Joins a drone's propeller to its rotor shaft. All heights are z, from the ground, on the rotor's axis.

- Shaft end: 1.8 mm, z 46.8 to 51.0, with the last 0.3 mm chamfered.
- Fixed bearing boss below, 7.8 mm across, up to z 46.2. The shaft floats up and down by 0.15 mm.
- Propeller hub: lower face at z 52.3. Its socket is 4.7 mm round with two flats 3.7 mm apart, up to z 57.4. A 1.0 mm web above has a 1.6 mm hole.
- A 1.4 x 6 mm tapping screw comes down through that hole.
- Torque 10 mN m, lift 0.7 N, up to 5,600 rpm.
- Users change propellers, so the screw will be driven several times.
- 400,000 a year, four to an aircraft.

The torque should not pass through the screw, or it would work loose. It goes through two flats, 3.6 mm apart on a 4.6 mm spigot. Each flat is 2.86 mm wide, so its edge takes 10 / 2.86 = 3.5 N. The screw only clamps. To make sure that it does, the spigot ends 0.1 mm below the hub's web, and the propeller rests on the 7.4 mm shoulder at z 52.3.

Acetal is tough enough for a press fit and for a screw that is driven again and again. The bore is 1.76 mm on the 1.8 mm shaft, and grips it over 3.7 mm, between the bore's lead-in and the shaft's chamfer. The screw's 1.1 mm pilot comes from the other end, and a 0.8 mm web separates the two.

A solid neck would sink as it cooled and pull the bore out of true. A ring-shaped pocket, 3.5 mm deep, leaves walls of 0.8 to 0.95 mm. The moulding parts at the shoulder. Its lower face stays 0.45 mm clear of the fixed boss with the shaft fully down.

CAD program (build123d, mm):

```python
"""Propeller seat."""

import math
from build123d import *

WALL = 1.0
DRAFT = 1.0
RIB_DRAFT = 0.6
PLAY = 0.1
LEAD_IN = 0.3
SCREW_L = 6
PILOT = 1.1
SHAFT_STEP = 46.8
SHAFT_TOP = 51.0
SHAFT_END_D = 1.8
NECK_D, SPIGOT_D, SPIGOT_FLATS = 7.4, 4.6, 3.6
HUB_BOTTOM = 52.3
HUB_WEB_TOP = 58.4


def tan(degrees):
    return math.tan(math.radians(degrees))


def outline(corners, inset=0.0, z=0.0):
    """A closed wire through corners (x, y) or (x, y, radius), moved inward by inset."""
    spots, turns, edges = [Vector(c[0], c[1], z) for c in corners], [], []
    way = math.copysign(1, sum(a.X * b.Y - b.X * a.Y for a, b in zip(spots, spots[1:] + spots[:1])))
    for k, (p, corner) in enumerate(zip(spots, corners)):
        a, b = (p - spots[k - 1]).normalized(), (spots[(k + 1) % len(spots)] - p).normalized()
        turn = math.atan2(a.cross(b).Z, a.dot(b))
        p = p + Vector(-a.Y - b.Y, a.X + b.X) * (way * inset / (1 + a.dot(b)))
        r = max(corner[2] - inset * way * math.copysign(1, turn), 0.15) if corner[2:] else 0
        run = r * math.tan(abs(turn) / 2)
        turns.append((p - a * run, p + (b - a).normalized() * r * (1 / math.cos(turn / 2) - 1), p + b * run))
    for (start, middle, end), after in zip(turns, turns[1:] + turns[:1]):
        if (end - start).length > 1e-6:
            edges.append(Edge.make_three_point_arc(start, middle, end))
        if (after[0] - end).length > 1e-6:
            edges.append(Edge.make_line(end, after[0]))
    return Wire(edges)


def rect(x0, x1, y0, y1, r=0):
    return [(x, y, r) if r else (x, y) for x, y in ((x0, y0), (x1, y0), (x1, y1), (x0, y1))]


def centred(w, h, r=0, at=(0, 0)):
    return rect(at[0] - w / 2, at[0] + w / 2, at[1] - h / 2, at[1] + h / 2, r)


def prism(corners, z0, z1, draft=DRAFT, inset=0.0, lead=0.0, bevel=0.0):
    """A drafted prism that has its size at z0 and narrows toward z1. It starts lead before z0, and ends in a bevel."""
    way = math.copysign(1, z1 - z0)
    steps = [(z0 - way * lead, 0), *([(z1 - way * bevel, 0), (z1, bevel)] if bevel else [(z1, 0)])]
    return Solid.make_loft([outline(corners, inset + (z - z0) * way * tan(draft) + more, z) for z, more in steps], ruled=True)


def pin(d, z0, z1, at=(0, 0), draft=RIB_DRAFT):
    """A round boss or core pin of diameter d at z0, which narrows toward z1."""
    plane, length = Plane((*at, z0), z_dir=(0, 0, z1 - z0)), abs(z1 - z0)
    return Solid.make_cone(d / 2, d / 2 - length * tan(draft), length, plane) if draft else Solid.make_cylinder(d / 2, length, plane)


def lead_in(d, z, way, at=(0, 0), size=LEAD_IN):
    """The chamfer at the mouth z of a bore that runs on in the direction way."""
    return pin(d + 2 * size + 0.2, z - 0.1 * way, z + (size + 0.1) * way, at, 45)


def pilot(at, z0, z1):
    return pin(PILOT, z0, z1, at, 0)


def spigot(grow, top):
    """The flatted spigot that drives the propeller."""
    return pin(SPIGOT_D + grow, HUB_BOTTOM, top) & prism(centred(8, SPIGOT_FLATS + grow), HUB_BOTTOM, top, RIB_DRAFT)


top = HUB_WEB_TOP - WALL - PLAY
with BuildPart() as seat:
    add(pin(NECK_D, HUB_BOTTOM, SHAFT_STEP, draft=DRAFT))
    add(spigot(0, top))
    add(pin(NECK_D - 1.9, SHAFT_STEP, HUB_BOTTOM - 2) - pin(SHAFT_END_D + 1.6, SHAFT_STEP, HUB_BOTTOM, draft=-RIB_DRAFT), mode=Mode.SUBTRACT)  # cored out
    add([pin(SHAFT_END_D - 0.04, SHAFT_STEP, SHAFT_TOP, draft=0), lead_in(SHAFT_END_D, SHAFT_STEP, 1, size=0.15), pilot((0, 0), top, HUB_WEB_TOP - SCREW_L - 0.6)], mode=Mode.SUBTRACT)

result = seat.part
```
